Design the arm that carries one motor of a freestyle quadcopter. Four are used, at mirror-image corners, so 1,200 a year; pilots break them and buy spares.

Seen from the craft's centre, the motor axis is at (90, 71) mm. The motor foot takes four M3 screws on a 16 mm circle, and a 5.8 mm screw head at its centre must stay reachable from below. The root is clamped between two flat plates whose edges end 76 mm from the motor axis. M3 screws pass through it at (23.2, 24.3) and (15.25, 15.25) mm. A central key stops the root: its faces are at x = 6 and y = 10 mm, and it is 5 mm thick, as the gap between the plates must be.

Full thrust is 16 N upward. Three motor leads in a flat sleeve 8.8 mm wide lie along the top.

Clamped at the plates' edge, the arm sees 16 × 76 = 1,216 N mm. A section 12 mm wide and 5 mm thick has a modulus of 50 mm³, so the stress is 24 MPa, about a fifth of what phenolic laminate bears. The width also carries the lead sleeve. The tip rises about 2.3 mm at full thrust, which is the price of this laminate; carbon would be far stiffer.

The arm is routed from sheet. With no countersinks and two equal faces, it can be turned over, so one shape fits both hands of corner. The root ends in two faces at right angles that butt against the key with 0.1 mm of play and stop the arm swinging. One side flares toward the root, where the screw holes take material away. The tip spreads into four points round the motor's holes, and a 9 mm opening leaves the centre screw reachable.

The part in build123d (millimetres):

```python
"""Arm. One arm serves all four corners: two of them are turned over.

Drawn for the rear left corner, whose motor axis is at (90, 71) from the craft's centre. The origin is on that axis,
at the arm's underside; x points outward along the arm, 35 degrees from the craft's x.
"""

import math
from build123d import *

MOTOR_X, MOTOR_Y, ARM_ANGLE = 90, 71, 35
M3_CLEAR = 3.2
PLAY = 0.1  # a side, between routed edges that meet
ARM_T = 5
STACK = 30.5  # standard flight stack, M3
ARM_W, ARM_BOLT = 12, 81.5  # the outer arm screw lies this far in from the motor
MOTOR_PCD, SHAFT_OPENING = 16, 9  # motor foot 16 x 16, M3
ARM_TIP = [(8.2, 4.4, 5), (16.2, 10.2, 0.8), (1.9, 11.8, 4), (-5.6, 18.4, 0.8), (-9.4, ARM_W / 2, 10)]
ARM_FLARE = [(-89.5, -9.4, 1.5), (-68, -ARM_W / 2, 80)]
KEY_SPINE = (12, 38)
KEY_BAR = (26, 20)


def outline(corners, plane=Plane.XY):
    """The face inside corners (x, y, radius)."""
    with BuildSketch(plane) as sketch:
        with BuildLine():
            FilletPolyline(*[c[:2] for c in corners], radius=[c[2] for c in corners], close=True)
        make_face()
    return sketch.sketch


def about_x(half):
    """A half outline and its mirror image across the x axis."""
    return [(x, -y, r) for x, y, r in reversed(half)] + half


def pair(x, y):
    return [(x, y), (-x, y)]


def square(side, y=0):
    return pair(side / 2, y - side / 2) + pair(side / 2, y + side / 2)


def on_arm(x, y):
    """A place on the frame, as the rear left arm sees it from its motor."""
    c, s = math.cos(math.radians(ARM_ANGLE)), math.sin(math.radians(ARM_ANGLE))
    return (x - MOTOR_X) * c + (y - MOTOR_Y) * s, (y - MOTOR_Y) * c - (x - MOTOR_X) * s


MOTOR_SCREWS = square(MOTOR_PCD / math.sqrt(2))

x, y = KEY_SPINE[0] / 2 + PLAY, KEY_BAR[1] / 2 + PLAY
heel = on_arm(x, y)[0] + (ARM_W / 2 - on_arm(x, y)[1]) * math.tan(math.radians(ARM_ANGLE))
root = [(heel, ARM_W / 2, 1), (*on_arm(x, y), 2.5), (*on_arm(STACK / 2 + 1, y), 2)]
with BuildPart() as arm:
    extrude(outline(about_x(ARM_TIP) + root + ARM_FLARE), ARM_T, dir=(0, 0, 1))
    with Locations(*MOTOR_SCREWS, (-ARM_BOLT, 0), on_arm(STACK / 2, STACK / 2)):
        Hole(M3_CLEAR / 2)
    Hole(SHAFT_OPENING / 2)

result = arm.part
```
